- Job: the visible top and side of a floor lamp's round base. It hides a rough iron disc.
- Datum: floor level and the base's centre; angles run from the +x direction.
- Iron disc: 208 mm across, from 3.8 to 17.2 mm above the floor. The cover rests on its top.
- Stem: an M10 stud passes down through the cover at x = -86 mm; a 20 mm collar above it is pulled down on the cover by a nut under the iron.
- Cord bushing: snaps into an 8 mm round hole in sheet up to 0.9 mm thick. Its axis is radial, at 160 degrees, 8.5 mm above the floor.
- Room: within 240 mm across, and clear of the floor.
- Indoors, dry; touched by shoes and vacuum cleaners. Black.
- 20,000 a year.

The cover carries no load of its own, since the iron backs its top. It needs a clean face and a skirt that hides the disc. At 20,000 a year a press tool pays, so it is deep-drawing steel DC01, 0.8 mm thick, drawn once and powder-coated black. That thickness also suits the bushing, provided that a plug masks the cord hole and the steel round it on the inside while the cover is coated: 0.08 mm of powder on the outer face alone makes 0.88 mm, but on both faces 0.96 mm, over the bushing's 0.9 mm.

It is 215 mm across. Inside, that leaves 2.7 mm all round the iron for the casting's spread. The skirt ends 3 mm above the floor, just below the iron's lower edge, so no iron shows and the rim stays off the floor. The top edge has a 3.2 mm outside radius, four times the sheet, so that it draws without tearing.

Both holes are pierced after drawing, so they stay round and in place. The stud's hole is 10.5 mm, which gives the M10 stud 0.25 mm all round. The 8 mm cord hole lies wholly in the skirt's straight part, 1.5 mm above its rim.

The model, in FreeCAD:

```python
"""Base cover."""

import FreeCAD as App
import Part
from FreeCAD import Vector

BASE_D, BASE_H, SKIRT_Z = 215, 18, 3
COVER_T, COVER_R = 0.8, 3.2
STEM_X = -86                                    # the stem's stud passes through the top here
STUD_HOLE = 10.5                                # clearance for the M10x1 lamp thread
OUTLET = 160                                    # the cord leaves at this angle from the x axis, behind the stem
BUSHING_D = 8
BUSHING_Z = 8.5


def rounded_disc(radius, top, fillet):
    """A disc from the skirt's lower edge up to top, with its upper edge rounded."""
    disc = Part.makeCylinder(radius, top - SKIRT_Z, Vector(0, 0, SKIRT_Z))
    rim = [e for e in disc.Edges if e.CenterOfMass.z > top - 0.01]
    return disc.makeFillet(fillet, rim)


outside = rounded_disc(BASE_D / 2, BASE_H, COVER_R)
inside = rounded_disc(BASE_D / 2 - COVER_T, BASE_H - COVER_T, COVER_R - COVER_T)
stud_hole = Part.makeCylinder(STUD_HOLE / 2, BASE_H + 1, Vector(STEM_X, 0, 0))
cover = outside.cut(inside).cut(stud_hole)

bushing_hole = Part.makeCylinder(BUSHING_D / 2, BASE_D, Vector(0, 0, BUSHING_Z), Vector(1, 0, 0))
bushing_hole.rotate(Vector(0, 0, 0), Vector(0, 0, 1), OUTLET)

result = cover.cut(bushing_hole)
Part.show(result)
```
